This closed housing carries the tilting cameras of a tunnel robot and covers their drive, 60 a year, in dripping water; measure from the middle of its foot, with y backward. It stands on a 150 × 140 mm base with four M4 screws from below at x ±68, y ±63, and carries a cross shaft at y 22, height 138, in two flanged sleeves (70 mm flange, 54 mm pilot with O-ring, four M4 on a 62 mm circle) that seat at x ±71; the tilting load is 6.5 kg, doubled by shocks. A worm carrier bolts against x -57 with two M5 at y -6 and 50, height 93, and hands need a way in from behind, while a flat plate 61 mm from the shaft's axis, reaching 45 mm ahead and 70 mm behind it, swings over the housing from 60 degrees down to 90 up. A 136 × 130 mm cover on a gasket closes the way in with six M4, and an M5 membrane vent plug sits in the right wall at y 6, height 86.

The housing is a deep cup with sloping outside faces. Cut from solid it would start as 150 × 140 × 187 mm, or 10.6 kg of aluminium, so at 60 a year I sand-cast it in A356 over a core, with 1 degree of draft.

The side walls are 8 mm at the foot and the front and back 6 mm. The corners are filled to hold the foot's screws. After facing, 6.4 mm of wall remain behind the sleeves' seats at the shaft's height, and 5.8 mm at their lower edges. Both seats are bored in one pass, so the shaft runs true.

The front slopes back and then steps up to the roof, which keeps it clear of the swinging plate at 60 degrees down. A 114 × 108 mm opening in the back lets hands and tools in.

The worm's pad is part of the left wall, so wheel and worm are held by the same piece. It is cast with 2 mm of stock for milling, and the opening's rim with 2 mm at its top, which the draft brings to 4.3 mm at the foot.

The model, in build123d:

```python
"""Head housing. Heights count from the floor under the robot: the middle of the foot is at (0, 0, 747)."""

import math
from functools import cache
from build123d import *

PITCH = {3: 0.5, 4: 0.7, 5: 0.8, 6: 1, 8: 1.25}
CLEAR = {3: 3.4, 4: 4.5, 5: 5.5, 6: 6.6, 8: 9}
SEAM = 0.5
EDGE = 0.5  # lead-in on turned pieces and milled seats
HEAD_W, HEAD_L, HEAD_R, HEAD_Z, BASE_T, HEAD_TOP, DRAFT = 150, 140, 6, 733, 14, 934, 1
HEAD_EAVE, HEAD_STEP, TILT_Y, TILT_Z = 856, (-14, 898), 22, 885
BASE_TOP = HEAD_Z + BASE_T
HEAD_WALL, HEAD_SIDE, HEAD_CORNER = 6, 8, 12  # front and back wall, side wall, filled corner
HEAD_SCREWS = [(i * 68, k * 63) for i in (-1, 1) for k in (-1, 1)]
VENT_AT, VENT_SEAT = (6, 833), 73
HATCH = (114, 108, 11)
HATCH_Z = 814
HATCH_RIM = 11
HATCH_SCREWS = [(i * (HATCH[0] / 2 + 6), k * 44) for i in (-1, 1) for k in (-1, 0, 1)]
SLEEVE_SEAT = 71
SLEEVE_PILOT = 54
SLEEVE_D = 70
SLEEVE_PCD = 62
MODULE = 1
TEETH = 50
WORM_D = 18
CENTRES = (TEETH * MODULE + WORM_D) / 2
CARRIER = (40, 68, 38)
LUG_T = 12
TILT_WORM_X = -35
TILT_PAD, TILT_CARRIER_SCREW, TILT_SCREW_SEAT = (-12, 828, 852), -11, 72.5  # front, foot and top of the pad in the left wall; its screws: height from the worm, and their seat
ENCODER_AT = (14, 24)
READ_HEAD = (10, 16, 29)
UP = (0, 0, 1)
DOWN = (0, 0, -1)
RIGHT = (1, 0, 0)
LEFT = (-1, 0, 0)
BACK = (0, 1, 0)
BELOW = (Align.CENTER, Align.CENTER, Align.MAX)


def facing(point, way=UP, x=None):
    """A place whose z points along way."""
    return Plane(point, x_dir=x or (BACK if abs(way[0]) > 0.9 else RIGHT), z_dir=way).location


def at_height(points, z, way=UP):
    return [facing((x, y, z), way) for x, y in points]


def bolt_circle(pcd, count=4, start=45):
    return [(pcd / 2 * math.cos(a), pcd / 2 * math.sin(a)) for k in range(count) for a in [math.radians(start + k * 360 / count)]]


def outline(points, radii=0):
    """A polygon with rounded corners: one radius for all, or one for each."""
    with BuildSketch() as shape:
        Polygon(*points, align=None)
        for point, radius in zip(points, radii if isinstance(radii, (list, tuple)) else [radii] * len(points)):
            if radius:
                fillet(shape.vertices().sort_by_distance((*point, 0))[0], radius)
    face = shape.sketch.face()
    return face if face.normal_at().Z > 0 else -face


def holes(places, d, depth):
    """Holes that go in against the z of each place."""
    with Locations(*places):
        Cylinder(d / 2, depth, align=BELOW, mode=Mode.SUBTRACT)


def blind_taps(places, d, depth):
    """Threads of this depth, drilled three pitches deeper."""
    holes(places, d, depth)
    holes(places, d - PITCH[d], depth + 3 * PITCH[d])


def lead_ins(places, d, size=EDGE):
    """Chamfers at the mouths of bores."""
    with Locations(*places):
        Cone(d / 2, d / 2 + size, size, align=BELOW, mode=Mode.SUBTRACT)


TILT_WORM_Z, TILT_PAD_X = TILT_Z - CENTRES, -HATCH[0] / 2
TILT_CARRIER_X = (TILT_PAD_X - TILT_WORM_X, ENCODER_AT[1] - READ_HEAD[0] / 2)  # its faces on the pad and under the read head
TILT_CARRIER_TAPS = [facing((TILT_CARRIER_X[0], s * (CARRIER[1] - LUG_T) / 2, TILT_CARRIER_SCREW), LEFT) for s in (-1, 1)]
TILT_SCREW_SEATS = [Pos(TILT_WORM_X, TILT_Y, TILT_WORM_Z) * tap * Pos(0, 0, TILT_SCREW_SEAT + TILT_PAD_X) for tap in TILT_CARRIER_TAPS]
HATCH_FACE = facing((0, HEAD_L / 2, HATCH_Z), BACK, LEFT)
CAST_STOCK, HATCH_DEPTH = 2, 15


def head_side(inset):
    """The housing's outline in (y, z): an upright front, a slope, a step and a round back."""
    lean = math.tan(math.radians(DRAFT))
    foot, top = BASE_TOP - 10, HEAD_TOP
    front, back = (lambda z: -HEAD_L / 2 + (z - BASE_TOP) * lean), (lambda z: HEAD_L / 2 - (z - BASE_TOP) * lean)
    corners = [(front(foot), foot), (back(foot), foot), (back(top), top), (HEAD_STEP[0] + (top - HEAD_STEP[1]) * 2 * lean, top), HEAD_STEP, (front(HEAD_EAVE), HEAD_EAVE)]
    with BuildSketch() as side:
        add(outline(corners))
        if inset:
            offset(amount=-inset, kind=Kind.INTERSECTION)
        for corner, radius in zip(corners[2:], (44 - inset, 12 - inset, 8 + inset, 10 - inset)):
            fillet(side.vertices().sort_by_distance((*corner, 0))[0], radius)
    return Plane.YZ * side.sketch


@cache
def head_casting():
    """A cup whose pattern leaves the sand foot first, with draft on all its walls, and with stock on the pads for the tilt carrier and the hatch."""
    lean = math.tan(math.radians(DRAFT))
    with BuildPart() as room:
        extrude(head_side(HEAD_WALL), HEAD_W, both=True)
        for s in (-1, 1):
            split(bisect_by=Plane((s * (HEAD_W / 2 - HEAD_SIDE), 0, BASE_TOP), z_dir=(s, 0, lean)), keep=Keep.BOTTOM)
        for x, y in HEAD_SCREWS:
            corner = (math.copysign(HEAD_W / 2 - HEAD_SIDE - HEAD_CORNER, x), math.copysign(HEAD_L / 2 - HEAD_WALL, y), BASE_TOP)
            split(bisect_by=Plane(corner, z_dir=(math.copysign(1, x), math.copysign(1, y), 2 * lean)), keep=Keep.BOTTOM)
        fillet([e for e in room.edges() if abs(e.center().X) > 1 and e.bounding_box().max.Z > BASE_TOP], 3)
        with BuildSketch(Plane.YZ.offset(TILT_PAD_X + CAST_STOCK)):
            with Locations(TILT_PAD[:2]):
                RectangleRounded(HEAD_L, TILT_PAD[2] - TILT_PAD[1], 4, align=Align.MIN)
        extrude(amount=-2 * HEAD_SIDE, mode=Mode.SUBTRACT)
    with BuildPart() as cup:
        extrude(head_side(0), HEAD_W, both=True)
        for s in (-1, 1):
            split(bisect_by=Plane((s * HEAD_W / 2, 0, BASE_TOP - 2 * CAST_STOCK), z_dir=(s, 0, lean)), keep=Keep.BOTTOM)
        fillet([e for e in cup.edges() if abs(e.center().X) > 1 and e.bounding_box().max.Z > BASE_TOP], HEAD_R - 1)
        rim_top = HATCH_Z + HATCH[1] / 2 + HATCH_RIM + 1
        with BuildSketch(Plane((0, HEAD_L / 2 + CAST_STOCK, rim_top))):
            RectangleRounded(HATCH[0] + 2 * HATCH_RIM + 1, 2 * HEAD_WALL, CAST_STOCK - EDGE, align=(Align.CENTER, Align.MAX))
        extrude(amount=BASE_TOP - 8 - rim_top, taper=-DRAFT)
    return cup.part, room.part


def sleeve_place(side):
    """On the tilt axis, with z outward and x up."""
    return facing((0, TILT_Y, TILT_Z), (side, 0, 0), UP)


@cache
def make_head_housing():
    cup, room = head_casting()
    with BuildPart() as housing:
        add(cup)
        split(bisect_by=Plane.XY.offset(BASE_TOP))
        add(room, mode=Mode.SUBTRACT)
        blind_taps(at_height(HEAD_SCREWS, BASE_TOP, DOWN), 4, 9)
        for side in (-1, 1):
            seat = sleeve_place(side) * Pos(0, 0, SLEEVE_SEAT)
            holes([seat * Pos(0, 0, 5)], SLEEVE_D + 2, 5)
            holes([seat], SLEEVE_PILOT, 12)
            lead_ins([seat], SLEEVE_PILOT, 2 * EDGE)
            holes([seat * Pos(*p) for p in bolt_circle(SLEEVE_PCD)], 4, 10)
        holes([facing((VENT_SEAT + 3, *VENT_AT), RIGHT)], 10, 3)
        holes([facing((VENT_SEAT, *VENT_AT), RIGHT)], 5, 10)
        split(bisect_by=Plane(HATCH_FACE), keep=Keep.BOTTOM)
        with BuildSketch(Plane(HATCH_FACE)):
            RectangleRounded(*HATCH)
        extrude(amount=-HATCH_DEPTH, mode=Mode.SUBTRACT)
        blind_taps([HATCH_FACE * Pos(*p) for p in HATCH_SCREWS], 4, 8.5)
        with Locations((TILT_PAD_X, *TILT_PAD[:2])):
            Box(CAST_STOCK, HEAD_L / 2 - TILT_PAD[0], TILT_PAD[2] - TILT_PAD[1], align=Align.MIN, mode=Mode.SUBTRACT)
        holes([seat * Pos(0, 0, 3) for seat in TILT_SCREW_SEATS], 12, 3)
        holes(TILT_SCREW_SEATS, CLEAR[5] + SEAM, TILT_SCREW_SEAT + TILT_PAD_X)
    return housing.part


result = make_head_housing()
```
